Right half of a toy's gearbox. Positions (aft, up) are from the crank shaft's axis, depths rightward from the seam, in mm.

- Left half: 1.8 pegs at (10.1, −9.5), (−13.9, −27.1); threads for 2.3 screws at (−17.9, −31.2), (14, −35), (0, 15.8); a 3.1 bearing for the crank shaft, at depths −15.1 to −12.1.
- Crank shaft: 3 across, its clutch ending 2.7 deep. The crank's 6.6 hub begins 15.3 deep; its pin, 23.5 deep, takes 21 N at mid-stroke.
- Motor at (0, −26): rear face 16.5 deep; boss 10 across with a flat 3.9 above its axis; tags 7.8 forward. It must not turn. Its two wires, 1.0 thick, run up the case's outside at (−12.5, 0).
- 2 mm gear pins at (0, −15.5), (−10.71, −14.56), (−11.63, −3.85), ending at depths −3.3, −1.8, 1.2. Their gears end at −8.8, −5.8, −2.8.
- Steel hip pins, tips 2.6 × 2.2, at (0, −19), (10, −19); shoulders 19.1 deep.
- Torso: 2.3 screw 11 deep, 15.5 up, on a face 13.6 forward.
- 200,000 yearly.

Everything here lies along or beside one direction, the shaft's, so a moulding drawn that way forms nearly all seats in one piece. I use ABS, with 1.5 mm sides and a 1.8 mm end wall.

The crank's load hangs outside the case. The shaft bears at this bore's outer end and in the left half's bearing, 30 mm apart. The bore runs from 2.9 to 15.1 mm deep to reach the clutch; its length doesn't steady the shaft, for it is 3.1 mm across at the crank's end and widens inward to about 3.4 for draft. Its inner mouth stops the clutch endwise with 0.2 mm of play.

The gears lie beyond the seam. The posts for their pins, 3.9 mm thick at the tip, therefore reach across it, the longest by 8.6 mm, and stop 0.2 mm short of each gear.

The motor's rear boss sits in a 10.05 mm seat with a matching flat, which takes its torque; a window beside it lets the tags out. The hip pins' holes are 0.04 mm tight on the tips, before the knurl, in bosses that meet the pins' shoulders. An ear 2 mm thick takes the torso's screw, and two small pins outside clip the motor's wires.

The part in CadQuery (millimetres):

```python
"""Right case. x runs aft and y up, with the crank shaft's axis at (-2.5, 94); z runs left from the seam, so depths rightward are negative."""

import math
import cadquery as cq

DRAFT = 0.8
CLEAR_D = 2.5
BOSS_D = 4.8
WIRE_D, CLIP_PIN_D, CLIP_L = 1.0, 1.8, 3.0  # two pins grip a wire
LEG_X = 23.5
LINK_W = 8.5
HIP_Y = -2.5
HIP_Z = 75.0
LINK_PITCH = 10.0
HIP_PIN_D = 3.0
PIN_RUN = 0.1
HIP_SEAT_X = LEG_X - LINK_W / 2 - 0.15
HIP_TIP_D = 2.6
CRANK_Z = 94.0
REAR_HIP_Y = HIP_Y + LINK_PITCH
MODULE = 0.5
MOTOR_TEETH, PINION_TEETH, WHEEL_TEETH, OUTPUT_TEETH = 10, 11, 32, 38
WHEEL_W = 2.2
PINION_W = 3.6
STAGE_STEP = 3.0
FIRST_WHEEL_X = 12.4
PIN_D = 2.0
PIN_L = 14.0
CASE = ((10, 58.5), (10, 106.6), (-12, 106.6), (-25.5, 95.5), (-25.5, 73.5), (-12.5, 58.5))
CASE_HALF, CASE_WALL, CASE_END, CASE_CORNER_R, CASE_FLOOR_R = 18.5, 1.5, 1.8, 6.0, 0.6
CASE_SCREWS, CASE_PEGS, LUG_T = ((-20.4, 62.8), (11.5, 59.0), (HIP_Y, 109.8)), ((7.6, 84.5), (-16.4, 66.9)), 2.0
MOUNT_X, MOUNT_Y, MOUNT_Z, MOUNT_T = 11.0, -16.0, 109.5, 2.0
MOTOR = (HIP_Y, 68.0)
END_BOSS_D = 10.0
END_BOSS_FLAT = 3.9
SHAFT_D = 3.0
HUB_D = 6.6
HUB_X = 15.3
CLUTCH_L = 5.4
CRANK, OUTPUT_X, MOTOR_CLIP = (HIP_Y, CRANK_Z), FIRST_WHEEL_X - 3 * STAGE_STEP - 0.7, (-15.0, 94.0)


def apart(a, b):
    """Centre distance of two gears. Under load the play of their bores adds 0.1."""
    return MODULE * (a + b) / 2


def toward(origin, length, angle):
    return origin[0] + length * math.cos(math.radians(angle)), origin[1] + length * math.sin(math.radians(angle))


def bearing(a, b):
    return math.degrees(math.atan2(b[1] - a[1], b[0] - a[0]))


def gear_pins():
    """The three pins: above the motor, ahead of it, and where the third wheel meets both its neighbours."""
    step, last = apart(PINION_TEETH, WHEEL_TEETH), apart(PINION_TEETH, OUTPUT_TEETH)
    first = toward(MOTOR, apart(MOTOR_TEETH, WHEEL_TEETH), 90)
    second = toward(first, step, 175)
    span = math.dist(second, CRANK)
    return first, second, toward(second, step, bearing(second, CRANK) + math.degrees(math.acos((step**2 + span**2 - last**2) / (2 * step * span))))


PINS, HIPS = gear_pins(), [(y, HIP_Z) for y in (HIP_Y, REAR_HIP_Y)]
WHEEL_X = [FIRST_WHEEL_X - k * STAGE_STEP for k in range(3)]
PIN_TOP = [min(x + WHEEL_W + 4.2, CASE_HALF - 1.2) for x in WHEEL_X]
SLOPE, BORE_SLOPE = math.tan(math.radians(DRAFT)), 0.011


def pillar(d, at, tip, root, grow=SLOPE):
    """A round bar along z at (x, y), d across at its tip; its radius grows by `grow` for each millimetre."""
    length, start, way = abs(root - tip), (*at, tip), (0, 0, math.copysign(1, root - tip))
    if grow:
        return cq.Workplane(obj=cq.Solid.makeCone(d / 2, d / 2 + grow * length, length, start, way))
    return cq.Workplane(obj=cq.Solid.makeCylinder(d / 2, length, start, way))


def lead_in(d, at, z):
    """The chamfer at the mouth of a bore along z."""
    return pillar(d + 0.6, at, z + 0.05, z - 0.35, -1)


def case_body(wall=0.0, rounded=True):
    body = (
        cq.Workplane("XY")
        .polyline(CASE)
        .close()
        .offset2D(-CASE_CORNER_R)
        .offset2D(CASE_CORNER_R - wall)
        .extrude(-(CASE_HALF - wall * CASE_END / CASE_WALL), taper=DRAFT)
    )
    if rounded:
        body = body.faces("<Z").edges().fillet(CASE_FLOOR_R + CASE_WALL - wall)
    return body


floor, recess = -(CASE_HALF - CASE_END / 2), -(HUB_X - 0.2)
inside = -(CASE_HALF - CASE_END)
mouth = OUTPUT_X - CLUTCH_L - 0.2

case = case_body()
for at in HIPS:
    case = case.union(pillar(HIP_PIN_D + 3, at, -HIP_SEAT_X, 0))

# Lugs for the case screws, and the ear by which the gearbox is screwed into the torso
for at in CASE_SCREWS:
    angle = bearing(at, (HIP_Y, HIP_Z if at[1] < HIP_Z else CRANK_Z)) + (at[0] < -10) * 6
    lug = (
        cq.Workplane("XY")
        .center(*toward(at, 3.6 / 2, angle))
        .slot2D(3.6 + BOSS_D + 0.3, BOSS_D + 0.3, angle)
        .extrude(-LUG_T, taper=DRAFT)
    )
    case = case.union(lug)
ear = (
    cq.Workplane("XY")
    .center(MOUNT_Y + MOUNT_T / 2, MOUNT_Z + 3.5 - 11.5 / 2)
    .rect(MOUNT_T + 0.2, 11.5)
    .extrude(-(MOUNT_X + 2.8), taper=0.55)
)
ear_slot = (
    cq.Workplane("YZ", origin=(MOUNT_Y - 1, 0, 0))
    .center(MOUNT_Z, -(MOUNT_X + 3))
    .slot2D(6 + CLEAR_D, CLEAR_D, 90)
    .extrude(MOUNT_T + 2)
)
case = case.union(ear).cut(ear_slot)

# The floor's radius stops short of the rear hip pin's hole
case = case.cut(case_body(CASE_WALL))
case = case.cut(case_body(CASE_WALL, False).intersect(pillar(HIP_TIP_D + 2, HIPS[1], 0, floor, 0)))

# The crank shaft runs in a bearing whose mouth also stops it endwise; the crank's hub lies in a recess outside. Posts of the gear pins, seats of the hip pins
case = case.union(pillar(HUB_D + 3.6, CRANK, recess + CASE_WALL, floor)).union(pillar(SHAFT_D + 3, CRANK, mouth, floor))
case = case.edges("%CIRCLE").edges(cq.selectors.NearestToPointSelector((*CRANK, inside))).fillet(CASE_FLOOR_R)
ends = [x - PINION_W - 0.2 for x in WHEEL_X]
for at, end in zip(PINS, ends):
    case = case.union(pillar(3.9, at, end, floor, 0.01))
holes = [
    pillar(HUB_D + 0.6, CRANK, recess, -20),
    pillar(SHAFT_D + PIN_RUN, CRANK, recess, mouth, BORE_SLOPE),
    lead_in(SHAFT_D + 0.4, CRANK, mouth),
]
for at in HIPS:
    holes += [
        pillar(HIP_TIP_D - 0.04, at, inside, -20, 0),
        pillar(HIP_TIP_D + 0.2, at, -(HIP_SEAT_X + 0.05), -(HIP_SEAT_X - 0.3), -0.5),
    ]
for at, end, top in zip(PINS, ends, PIN_TOP):
    holes += [pillar(PIN_D + 0.02, at, top - PIN_L - 0.1, end, BORE_SLOPE), lead_in(PIN_D + 0.1, at, end)]

# A clip for the motor's wires; the flat of its seat keeps the motor from turning
for s in (1, -1):
    at = (MOTOR_CLIP[0] + s * (CLIP_PIN_D + 0.95 * WIRE_D) / 2, MOTOR_CLIP[1])
    case = case.union(pillar(CLIP_PIN_D, at, -CASE_HALF - CLIP_L, floor))
beyond_flat = (
    cq.Workplane("XY")
    .box(20, 20, 20, centered=(True, False, True))
    .translate((MOTOR[0], MOTOR[1] + END_BOSS_FLAT + 0.03, -17.5))
)
holes += [
    pillar(END_BOSS_D + 0.05, MOTOR, -15, -20, 0).cut(beyond_flat),
    cq.Workplane("XY").box(9.6, 6.6, 5).translate((MOTOR[0] - 4.8, MOTOR[1], -17.5)),
    *(pillar(CLEAR_D, at, 1, -3, 0) for at in CASE_SCREWS),
]
for hole in holes:
    case = case.cut(hole)

# Two pegs of the left half locate the right one
for at in CASE_PEGS:
    case = case.union(pillar(3.8, at, 0, floor).intersect(case_body(0.5)))
    case = case.cut(pillar(2.08, at, 1, -8, -BORE_SLOPE))

result = case
```
